Please design the long skirt that closes and stiffens each side of a rail cart's deck. We need 120 a year.

Take the deck's underside as zero height. The skirt's outer face stands 15 mm inside the deck's edge, and it runs between two end plates whose inner faces are 3,446 mm apart. Plates from the main girder meet it from inside, at most 525 mm apart, and end 9 mm behind its outer face. Each is notched at the top, 15 mm down from the deck and back to 85 mm behind that face, and meets the skirt down to 180 mm. It should hide the first 200 mm or so below the deck. An electrical cabinet starts 230 mm down, so stay above that.

Near each end a stop button sits in a round cup, 50 mm clear inside and 66 outside, welded behind the face. Its centre is 60 mm down and 83 mm from the end plate. The deck's edge brings it up to 12 kN per metre of spread payload. It's used indoors.

The skirt has to stiffen a long edge, meet plates 9 mm behind its face and end within 230 mm of height. A rolled 220 × 80 channel in S235 does all three, once the girder plates' corners are trimmed: its web is 9 mm thick and it leaves 10 mm above the cabinet. It only needs sawing to 3,446 mm and two holes, with no folding of a part that long.

The web faces outward and the flanges point in. The upper flange lies against the deck for welding, and the lower one keeps the free edge straight between the girder plates. At 12 kN/m over 525 mm it bends at only about 2 MPa, so stiffness and a stock size decide the section.

The model draws the flanges as rolled, because square ones 9 mm thick would hide a clash. Rolled flanges taper, at 12.5 mm on average, and with their root radius they fill the corner to about 27 mm below the deck. The girder plates' notches are only 15 mm deep, so their square corners foul the root by up to 12 mm. The girder plates' designer is asked to cut 15 × 15 mm off each of those corners, which then clear the channel by at least 1 mm.

Two 50 mm holes through the web match the cups' clear bore. They lie 50 mm above the channel's middle, which puts them 60 mm below the deck. The cups' 66 mm rims then have 8 mm all round to weld on behind the web. Their tops clear the upper flange's root by about 0.5 mm.

The model, in build123d:

```python
"""Side channel: x along the cart, y down from the channel's middle (110 mm below the deck's underside), z inward from the web's outer face."""

from build123d import *

RAIL_H = 152
DECK_L = 3500
DECK_H = 700
DECK_LIP = 15
HEAVY = 20
PLATE = 12
DECK_Z = RAIL_H + DECK_H
UNDER = DECK_Z - HEAVY
END_Y = DECK_L / 2 - DECK_LIP
INNER_Y = END_Y - PLATE
SKIRT_H = 220
CHANNEL_W, CHANNEL_T = 80, 9
FLANGE_T, FLANGE_TAPER, ROOT_R = 12.5, 0.08, 12.5  # as rolled; the thickness is taken at half the flange's width
ROOT_Y, TOE_Y = (SKIRT_H / 2 - FLANGE_T - FLANGE_TAPER * (CHANNEL_W / 2 - z) for z in (CHANNEL_T, CHANNEL_W))  # the flanges' inner faces, at the web and at the free edge
LAMP_Y = -1640
STOP_Y, STOP_Z = -LAMP_Y, RAIL_H + 620  # a stop button at each corner, in the side channels
CUP_BORE = 50
CHANNEL_Z = UNDER - SKIRT_H / 2
CHANNEL_HOLES = [(end * STOP_Y, CHANNEL_Z - STOP_Z) for end in (-1, 1)]

with BuildPart() as channel:
    with BuildSketch(Plane.YZ) as section:
        Polygon((-SKIRT_H / 2, 0), (SKIRT_H / 2, 0), (SKIRT_H / 2, CHANNEL_W), (TOE_Y, CHANNEL_W), (ROOT_Y, CHANNEL_T),
                (-ROOT_Y, CHANNEL_T), (-TOE_Y, CHANNEL_W), (-SKIRT_H / 2, CHANNEL_W), align=None)
        fillet(section.vertices().group_by(Axis.Y)[1], ROOT_R)
    extrude(amount=INNER_Y, both=True)
    with Locations(*CHANNEL_HOLES):
        Hole(CUP_BORE / 2)

result = channel.part
```
